Seal the screw cap on a drone's pesticide tank. The neck is rotomoulded plastic, 104 mm outside and 80 mm inside, and its mouth is neither quite flat nor quite round; the outer edge is rounded with a radius of 4.6 mm. A strainer hangs in the neck by a flange of 84 mm, which stands 3.4 mm above the mouth.

Screwed home, the cap's flat inner face lies 3.9 mm above the mouth, inside a skirt of 105.4 mm. It should be tight by hand, stay put in flight, and open and close many times a day. Two per aircraft: 8,000 a year.

An uneven mouth and hand force call for something soft. Solid rubber thick enough to follow the rim would need far more torque, so this is a ring of closed-cell foam.

It is 6 mm thick and is squeezed to 3.9 mm, or by 35%. That leaves travel for the rim's unevenness, and the steady push against the thread gives the friction that keeps the cap from working loose.

The bore is 85 mm, so the ring drops round the strainer's flange with 0.5 mm to spare. The outside is 104 mm, like the neck, and stays clear of the cap's skirt. Because the neck's edge is rounded, the real sealing land runs from 85 to about 95 mm, nearly 5 mm wide all round.

A flat ring is cut from sheet with a steel-rule die, which costs little and is quickly replaced.

The model, in CadQuery:

```python
"""Filler gasket."""

import cadquery as cq

NECK_D = 104
GASKET_SHEET = 6

FILLER_GASKET = (85, NECK_D)


def ring(bore, d, h):
    return cq.Workplane("XY").circle(d / 2).circle(bore / 2).extrude(h)


result = ring(*FILLER_GASKET, GASKET_SHEET)
```
